This gear links the last two reductions of a hobby servo, 3.5:1 in and 32:13 out. Heights are above the deck, in mm.

- Turns on a fixed pin Ø1.5. A gear below it on the pin ends at 3.65. The roof holds the pin in a boss Ø3.7 that comes down to 9.4; elsewhere the roof is at 11.2.
- Input: acetal pinion, 9 away, 10 teeth, module 0.4, 25°, shift +0.3, teeth 0.06 thicker than standard, free from 7.9 to 10.8. Below that it widens to a hat Ø9.6, up to 6.35.
- Output: acetal wheel, 11.25 away on the opposite side, 32 teeth, module 0.5, 25°, shift −0.1, teeth 0.03 thicker, from 3.2 to 7.7. Above that its neck, Ø7.4, goes on up to 11.2.
- Tooth forces at stall: 23 N in, 44 N out.
- Annual need 200,000; greased, dry.

Both meshes are heavily loaded and both partners have thickened teeth, so this gear must make do with thinner ones. Glass-filled nylon, PA6-GF30, is strong enough and can be injection moulded in one piece.

The wheel, 35 teeth and 2.6 mm wide, lies on top, above the output wheel. The pinion, 13 teeth and 4.5 mm long, hangs below it and meshes over 4 mm. With one tooth loaded at its tip, the wheel's root bears 6 × 23 × 0.74 / (2.6 × 0.71²) = 78 MPa and the pinion's 74 MPa. I reckon with about 100 MPa for the damp material.

A dish in the top, Ø10.4 × 1.5 mm, lets the roof's boss reach down into the wheel, so the pin is held close to the load. The boss ends 0.1 mm above the dish's floor, so it also limits end play. The bore is Ø1.53 mm and 5.6 mm long. A small pad in the dish takes the sprue.

CAD program (build123d, mm):

```python
"""Third gear. Wheel on top, pinion hanging down to the output gear.
Origin on the pin's axis, in the pinion's underside, 3.7 above the deck (SEAM_HIGH); the output gear lies toward +y"""

import math
from collections import namedtuple
from build123d import *

SEAM_HIGH = 24
LEAD_IN = 0.3
INNER_R = 0.35
Stage = namedtuple("Stage", "module pinion wheel angle shift face backlash favour")
STAGE_1 = Stage(0.3, 10, 50, angle=20, shift=0.38, face=0.9, backlash=0.06, favour=0)  # module 0.3 is the finest hob
STAGE_2 = Stage(0.3, 10, 50, angle=20, shift=0.38, face=1.6, backlash=0.04, favour=0)
STAGE_3 = Stage(0.4, 10, 35, angle=25, shift=0.3, face=2.6, backlash=0.04, favour=0.06)
STAGE_4 = Stage(0.5, 13, 32, angle=25, shift=0.1, face=4.5, backlash=0.03, favour=-0.06)
THRUST_GAP = 0.05
GEAR_GAP, STAGE_4_MESH = 0.45, 4  # between wheels that overlap, and the width that carries in the last stage
GEAR_1_Z = SEAM_HIGH + 0.3  # undersides
GEAR_2_Z = GEAR_1_Z + STAGE_1.face + GEAR_GAP
GEAR_3_Z = GEAR_2_Z + STAGE_2.face + GEAR_GAP
OUT_Z = GEAR_3_Z + STAGE_4_MESH - STAGE_4.face
TRAIN_TOP = OUT_Z + STAGE_4.face + GEAR_GAP + THRUST_GAP + STAGE_3.face
GEAR_3_H = TRAIN_TOP - GEAR_3_Z
DISH_D, DISH_H, DISH_DRAFT = 10.4, 1.5, 10  # in the top of gear 3
WELL_D, WELL_H = 1.9, 0.2  # the sprue's pad: its diameter, and how far it ends under the top face, so that the stub stays below that face
GEAR_3_GATE_R = 3.1
PIN_D = 1.5
PIN_PLAY = 0.03
PIN_LEAD = 0.15
Z = (0, 0, 1)
UP = (Align.CENTER, Align.CENTER, Align.MIN)


def level(z):
    """A sketch plane at height z, looking up."""
    return Plane.XY.offset(z)


def under(z):
    """A sketch plane at height z, looking down, with y as in the case."""
    return Plane((0, 0, z), x_dir=(-1, 0, 0), z_dir=(0, 0, -1))


def polar(radius, angle):
    return radius * math.cos(angle), radius * math.sin(angle)


def gear_outline(stage, teeth, shift, thicker, first_tooth):
    """Involute spur teeth with full-round roots; first_tooth is the direction of one tooth, in degrees."""
    module, alpha, pitch_r = stage.module, math.radians(stage.angle), stage.module * teeth / 2
    base_r, tip_r, root_r = pitch_r * math.cos(alpha), pitch_r + module * (1 + shift), pitch_r - module * (1.25 - shift)
    start_r = max(base_r, root_r + module * (1 - math.sin(alpha)) * 0.7)
    mid_r = start_r + 0.4 * (tip_r - start_r)
    thickness = module * (math.pi / 2 + 2 * shift * math.tan(alpha)) + thicker

    def half(radius):
        roll = math.acos(min(base_r / radius, 1))
        return thickness / (2 * pitch_r) + math.tan(alpha) - alpha - math.tan(roll) + roll

    step, foot = 2 * math.pi / teeth, half(start_r)
    with BuildLine() as tooth:
        for side in (-1, 1):
            ThreePointArc(*(polar(r, side * half(r)) for r in (start_r, mid_r, tip_r)))
        ThreePointArc(polar(tip_r, -half(tip_r)), (tip_r, 0), polar(tip_r, half(tip_r)))
        ThreePointArc(polar(start_r, foot), polar(root_r, step / 2), polar(start_r, step - foot))
    return Face(Wire([edge.rotate(Axis.Z, first_tooth + 360 * k / teeth) for k in range(teeth) for edge in tooth.edges()]))


def pinion_outline(stage, toward):
    """The stage's pinion, with a tooth toward its wheel."""
    return gear_outline(stage, stage.pinion, stage.shift, stage.favour, toward)


def wheel_outline(stage, toward):
    """The stage's wheel, with a gap toward its pinion."""
    return gear_outline(stage, stage.wheel, -stage.shift, -stage.favour - stage.backlash, toward + 180 / stage.wheel)


def ring_edges(shape, *heights):
    """The full circles of a shape at these heights."""
    return [e for e in shape.edges() if e.is_closed and any(math.isclose(e.position_at(0).Z, z, abs_tol=1e-3) for z in heights)]


def bore(diameter, z0, z1, mouths, lead=LEAD_IN, draft=0):
    """A cutter for a round hole from z0 to z1, with a lead-in at each height in mouths. With draft it narrows upward; diameter holds halfway."""
    lean = (z1 - z0) / 2 * math.tan(math.radians(draft))
    r0, r1 = diameter / 2 + lean, diameter / 2 - lean
    low = [(r0 + lead, z0), (r0, z0 + lead)] if z0 in mouths else [(r0, z0)]
    high = [(r1, z1 - lead), (r1 + lead, z1)] if z1 in mouths else [(r1, z1)]
    with BuildPart() as cutter:
        with BuildSketch(Plane.XZ):
            Polygon((0, z0), *low, *high, (0, z1), align=None)
        revolve(axis=Axis.Z)
    return cutter.part


face = STAGE_3.face
with BuildPart() as gear:
    extrude(pinion_outline(STAGE_4, 90), amount=GEAR_3_H - face, dir=Z)
    with BuildSketch(level(GEAR_3_H - face)):
        add(wheel_outline(STAGE_3, -90))
    extrude(amount=face, dir=Z)
    with BuildSketch(under(GEAR_3_H)):
        Circle(DISH_D / 2)
    extrude(amount=DISH_H, taper=DISH_DRAFT, mode=Mode.SUBTRACT)
    fillet(ring_edges(gear, GEAR_3_H - DISH_H), INNER_R)
    with Locations((GEAR_3_GATE_R, 0, GEAR_3_H - DISH_H)):  # pad for the sprue
        Cylinder(WELL_D / 2, DISH_H - WELL_H, align=UP)
    add(bore(PIN_D + PIN_PLAY, 0, GEAR_3_H - DISH_H, [0], PIN_LEAD), mode=Mode.SUBTRACT)

result = gear.part
```
